This is the first segment of a robot thumb, and all its sizes are from the base hinge, where it turns between bracket plates 18.6 mm apart, their ends rounded to 8.2 mm about the hinge, on two 3.5 mm shoulder screws with M2 ends. The thumb's tip, 17 mm wide at its hub, hinges 47 mm further out on 3.5 mm shoulders in bushes of 4.5 × 1.6 mm; between the hinges swings a drive 13 mm wide, whose rounded back reaches 13.05 mm behind the line through both, with a 5 mm spring beside it that reaches 9.5 mm from the middle, and on its other side a link that with its pin reaches 8.4 mm from the middle and 8.5 mm behind that line. In a grip the tip pulls along the segment with about 120 N, a knock on the closed thumb presses its two front edges onto stops 10 to 14 mm from the hinge with 270 N each, the stops reaching 10.7 mm from the middle and lying 5.5 mm in front of that line; a cover is glued onto the same edges from 16 to 40.5 mm, and 300 segments are needed a year.

The drive nearly fills this segment, so it becomes a thin shell, open at the front for assembly. I mill it from 7075, which keeps its strength in such walls, then tumble and hard anodise it.

The outside is about 23 mm wide. A trough 13.8 mm wide with round corners takes the drive, and its floor at 13.3 mm clears the swinging back by about 0.2 mm. That leaves a back wall of 0.9 mm. The trough widens to 19.6 mm toward the front for the spring. Behind the spring it is 17.4 mm wide from 15 mm beyond the hinge, and its two inside corners there have a radius of 2.1 mm, since a cutter from the front can't make sharp ones; nothing moves there.

Two ears, 2.2 mm thick, carry the M2 threads at the base. At the outer end, round lobes hold the bushes, with sinks for the screw heads.

The front edges double as the stop faces. Each bears on about 0.9 × 3.5 mm, so 270 N gives roughly 86 MPa.

The part in CadQuery (millimetres):

```python
"""Thumb segment."""

import math
import cadquery as cq

LEAD_IN = 0.3
CORNER = 2.1
SIDE_GAP = 0.2
BUSH_D = 4.5
THUMB_L = 47
BRACKET_IN = 9.3
THUMB_ROWS = [(5, 11.8, -10.3, 14.2, 6.5, 8.8), (53, 11.1, -10.3, 14.2, 6.5, 8.8)]
THUMB_COVER_Y = -5.5
THUMB_ROOM, THUMB_TROUGH, THUMB_FLOOR, THUMB_EAR, THUMB_LOBE, THUMB_SINK, THUMB_SINK_D = 8.7, 6.9, 13.3, 3.7, 4.5, 10.3, 5.4
SPRING_ROOM, SPRING_ROOM_FLOOR, SPRING_ROOM_END = 9.8, 5, 43.6


def belt(wheels, half):
    """A band laid anticlockwise round circles (y, z, r), from x = -half to half; it passes inside those of negative radius."""
    wheels = [(*w, 0)[:3] for w in wheels]
    normals = [math.atan2(b[1] - a[1], b[0] - a[0]) - math.acos((a[2] - b[2]) / math.dist(a[:2], b[:2])) for a, b in zip(wheels, wheels[1:] + wheels[:1])]
    marks = []
    for (u, v, r), come, go in zip(wheels, normals[-1:] + normals[:-1], normals):
        sweep = (go - come) % math.tau if r > 0 else -((come - go) % math.tau)
        marks.append([(u + r * math.cos(come + sweep * k), v + r * math.sin(come + sweep * k)) for k in ((0, 0.5, 1) if r else (0,))])
    path = cq.Workplane("YZ", origin=(-half, 0, 0)).moveTo(*marks[0][-1])
    for mark in marks[1:] + marks[:1]:
        path = path.lineTo(*mark[0])
        if len(mark) == 3:
            path = path.threePointArc(mark[1], mark[2])
    return path.close().extrude(2 * half)


def room(half, y0, y1, z0, z1):
    """A block from x = -half to half."""
    return cq.Workplane("XY", origin=(0, y0, z0)).box(2 * half, y1 - y0, z1 - z0, centered=(True, False, False))


def cross_hole(z, d):
    """A hole along x."""
    return cq.Workplane("YZ", origin=(-15, 0, z)).circle(d / 2).extrude(30)


def section(z, half, front, back, r0, r1):
    """A straight-sided outline, with a round back and a fuller front."""
    return (
        cq.Workplane("XY", origin=(0, 0, z))
        .moveTo(r0 - half, front)
        .lineTo(half - r0, front)
        .tangentArcPoint((half, front + r0), relative=False)
        .lineTo(half, back - r1)
        .tangentArcPoint((half - r1, back), relative=False)
        .lineTo(r1 - half, back)
        .tangentArcPoint((-half, back - r1), relative=False)
        .lineTo(-half, front + r0)
        .tangentArcPoint((r0 - half, front), relative=False)
        .close()
        .val()
    )


ip, ear_out = (0, THUMB_L), BRACKET_IN - SIDE_GAP

sleeve = cq.Workplane(obj=cq.Solid.makeLoft([section(*row) for row in THUMB_ROWS], True))
side = belt([(THUMB_COVER_Y, 10.5), (-3.5, 9.2), (5, 8.3), (15, 8.6), (15, THUMB_L + 1.2), (7.5, THUMB_L + 9, -7.2), (*ip, THUMB_LOBE), (THUMB_COVER_Y, THUMB_L - 3)], 15)
ears = belt([(0, 0, THUMB_EAR), (5.4, 8.4), (5.4, 13), (0.3, 13), (0.3, 4.2)], ear_out).cut(
    cq.Workplane("XY").box(2 * THUMB_TROUGH, 40, 40)
)

# a lead-in at the bush hole's mouth, and the sink outside it
lead_in = (
    cq.Workplane("XY", origin=(0, 0, THUMB_L))
    .polyline([
        (THUMB_SINK + LEAD_IN, 0),
        (THUMB_SINK + LEAD_IN, BUSH_D / 2 + 2 * LEAD_IN),
        (THUMB_SINK - LEAD_IN, BUSH_D / 2),
        (THUMB_SINK - LEAD_IN, 0),
    ])
    .close()
    .revolve(360, (0, 0, 0), (1, 0, 0))
)
sink = cq.Workplane("YZ", origin=(THUMB_SINK, 0, THUMB_L)).circle(THUMB_SINK_D / 2).extrude(15 - THUMB_SINK)

part = (
    sleeve.intersect(side)
    .union(ears)
    .cut(room(THUMB_TROUGH, -12, THUMB_FLOOR, 0, 60).edges("|Z and >Y").fillet(4.1))
    .cut(room(THUMB_ROOM, -12, 9, 15, 60).edges("|Y and <Z").fillet(CORNER))  # milled from the front, so its corners are round
    .cut(room(SPRING_ROOM, -12, 0.3, 4.5, SPRING_ROOM_END).edges("|Y and >Z").fillet(CORNER))
    .cut(room(SPRING_ROOM, -12, SPRING_ROOM_FLOOR, 15, SPRING_ROOM_END).edges("|Y").fillet(CORNER))
    .cut(cross_hole(0, 2))
    .cut(cross_hole(THUMB_L, BUSH_D))
)
for angle in (0, 180):
    for tool in (lead_in, sink):
        part = part.cut(tool.rotate((0, 0, 0), (0, 0, 1), angle))

result = part
```
